A double-ended lever that turns a servo's torque into pull on wire links.
- Links: 1.6 mm wire, at 10, 13, 16 and 19 mm from the axis on both sides.
- Load: 57 N lasting at 19 mm, and 284 N for a few seconds at stall.
- Hub, aluminium, heights from the arm's underside: a round core 9 across from 0 to 0.85, then a plate 21 x 9 with rounded ends from 0.85 to 2.05. Slots 3.4 wide run into the plate from each end, to 5.8 from the axis.
- An M3 screw clamps the hub from above; its head, 6.3 across, sits on metal at 1.5.
- Nothing may sweep beyond 25 mm.
- Outdoors, in mud and fresh water.
- 2,000 a year; tooling for this part may cost up to 5,000 euros.

The metal hub already takes the shaft's torque, so the arm can be plastic: PA6-GF30, injection moulded over the hub. The hub's plate then turns the arm by its edges, and no fasteners are needed.

A thickness of 2.9 mm buries the plate under 0.85 mm of plastic on each face. The innermost link holes fall inside the plate's slots, with 0.85 mm of plastic on either side, so the wire never rubs on metal.

The holes are 1.7 mm across for 1.6 mm wire. In the outermost one the stall force presses with 284 / (1.6 × 2.9) = 61 MPa, which is acceptable for seconds. The arm is 11.3 mm wide and 44 mm long, so about 2.1 mm of plastic lies beyond that hole and the sweep is 22 mm.

The holes further in do not bear a full stall. The same torque, 5.4 N m, pulls with 284 × 19 / 10 = 540 N at 10 mm and presses with 540 / (1.6 × 2.9) = 116 MPa, about the stress at which moist PA6-GF30 breaks. For a link at 10, 13 or 16 mm the servo's torque must be limited to 2.8, 3.7 or 4.5 N m, which keeps the pull at 284 N. The controller cuts the motor's current at 7.5 A, which gives the full stall torque. Its designer is asked for three lower settings in proportion to the radius: 7.5 × 10 / 19 = 3.9 A, and likewise 5.1 and 6.3 A. The servo's instructions must tell the user to choose the setting for the hole before a link is hooked in there.

A well 7 mm across lets the screw head down to the hub. The sides have 1 degree of draft to leave the mould. Two shallow dimples lie 7.5 mm from the axis.

CAD program (FreeCAD, mm):

```python
"""Horn arm. Origin in the middle of its underside."""

import math

import FreeCAD as App
import Part
from FreeCAD import Vector

HORN_L, HORN_W, HORN_T, HORN_TOP_Z = 44, 11.3, 2.9, 46.9
HORN_DRAFT, HORN_BEVEL = 1, 0.1
HORN_HOLE_D, HORN_HOLE_RADII = 1.7, (10, 13, 16, 19)  # full stall at 19 only; the others need the servo set to 2.8, 3.7 and 4.5 N m at most
DIMPLE_D, DIMPLE_H, DIMPLE_BLEND, DIMPLE_RADIUS = 2.3, 0.5, 0.3, 7.5
WELL_D, WELL_H = 7, 1.4
WING_D, WING_W, WING_T, WING_NOTCH = 21, 9, 1.2, 3.4  # keys the hub in the arm; its prongs flank the innermost holes
HORN_Z = HORN_TOP_Z - HORN_T
WING_Z = HORN_Z + (HORN_T - WING_T) / 2


def slot(separation, radius, z=0):
    """Outline of a slot along x, by the distance between its end centres."""
    x = separation / 2
    return Part.Wire([
        Part.LineSegment(Vector(-x, -radius, z), Vector(x, -radius, z)).toShape(),
        Part.Arc(Vector(x, -radius, z), Vector(x + radius, 0, z), Vector(x, radius, z)).toShape(),
        Part.LineSegment(Vector(x, radius, z), Vector(-x, radius, z)).toShape(),
        Part.Arc(Vector(-x, radius, z), Vector(-x - radius, 0, z), Vector(-x, -radius, z)).toShape(),
    ])


def wing():
    disc = Part.makeCylinder(WING_D / 2, WING_T)
    # longer than the disc, so that it only trims the sides
    body = disc.common(Part.makeBox(WING_D + 2, WING_W, WING_T, Vector(-WING_D / 2 - 1, -WING_W / 2, 0)))
    notch = Part.Face(slot(WING_NOTCH, WING_NOTCH / 2)).extrude(Vector(0, 0, WING_T))
    x = DIMPLE_RADIUS + WING_NOTCH / 2
    return body.cut([notch.translated(Vector(side * x, 0, 0)) for side in (1, -1)])


def horn_blank():
    """The arm as its mould forms it, before the hub's room is taken out."""
    draft = math.radians(HORN_DRAFT)
    separation = HORN_L - HORN_W
    bevel_z = HORN_T - HORN_BEVEL * math.cos(draft)
    blank = Part.makeLoft([
        slot(separation, HORN_W / 2),
        slot(separation, HORN_W / 2 - bevel_z * math.tan(draft), bevel_z),
        slot(separation, HORN_W / 2 - HORN_T * math.tan(draft) - HORN_BEVEL, HORN_T),
    ], True, True)

    holes = [
        Part.makeCylinder(HORN_HOLE_D / 2, HORN_T + 2, Vector(side * radius, 0, -1))
        for radius in HORN_HOLE_RADII for side in (1, -1)
    ]
    well = Part.makeCylinder(WELL_D / 2, WELL_H, Vector(0, 0, HORN_T - WELL_H))
    dimple = Part.makeCylinder(DIMPLE_D / 2, DIMPLE_H)
    dimple = dimple.makeFillet(DIMPLE_BLEND, [e for e in dimple.Edges if e.CenterOfMass.z < 0.001])
    dimples = [dimple.translated(Vector(side * DIMPLE_RADIUS, 0, HORN_T - DIMPLE_H)) for side in (1, -1)]
    return blank.cut(holes + [well] + dimples)


arm = horn_blank()
# room of the hub
arm = arm.cut(Part.makeCylinder(WING_W / 2, WING_Z - HORN_Z))
arm = arm.cut(wing().translated(Vector(0, 0, WING_Z - HORN_Z)))

result = arm
Part.show(result)
```
